Each flank of a delivery robot has a large palm button. Twigs, sleeves and fingers must not catch behind its head, yet a palm must reach it easily. Design the collar that sits between button and body.

- The body's wall is nearly flat there, with a 22.5 mm hole.
- The switch has a 22 mm thread and a 29 mm flange, 3 mm thick. Its nut pulls flange, collar and wall together.
- The button's head is 46 mm across. Its back stands 7 mm above the flange's seat and its front 14 mm; it travels 3 mm.
- People brush past, so no sharp edges.
- Rain, sun and washing; the colour must match the painted body.
- 100 a year.

At 100 a year a mould for such a small ring doesn't pay, so it is printed in PA12 powder and painted with the body's colour.

The collar is a low cone, 62 mm across at the wall, 56 mm at the top and 9 mm high. Its slope lets a sleeve slide off. A 2 mm floor lies under the switch's flange, so the switch's own nut holds it and no screws are needed. The flange seals against this floor only, and rain could still creep between collar and wall into the 22.5 mm hole. The collar is therefore bedded on the wall in polyurethane sealant, in an unbroken ring round the hole.

That floor puts the back of the head 9 mm above the wall, level with the collar's top. The gap behind the head is therefore covered, while the head stands 7 mm proud for the palm. When pressed, it sinks 3 mm into a 49 mm recess, with 1.5 mm of room all round. The rim's edges are rounded by 1.5 mm.

CAD program (FreeCAD, mm):

```python
"""Button guard."""

import FreeCAD as App
import Part
from FreeCAD import Vector

BUTTON_D = 46
GUARD_D = 62
GUARD_H = 9
BUTTON_HOLE = 22.5
GUARD_FLOOR = 2


def rod(d, z0, z1):
    return Part.makeCylinder(d / 2, z1 - z0, Vector(0, 0, z0))


def level(part, z):
    return [e for e in part.Edges if all(abs(v.Z - z) < 1e-3 for v in e.Vertexes)]


def make_button_guard():
    guard = Part.makeCone(GUARD_D / 2, GUARD_D / 2 - 3, GUARD_H)
    guard = guard.cut(rod(BUTTON_D + 3, GUARD_FLOOR, GUARD_H))
    guard = guard.makeFillet(1.5, level(guard, GUARD_H))
    return guard.cut(rod(BUTTON_HOLE, 0, GUARD_H))


result = make_button_guard()
Part.show(result)
```
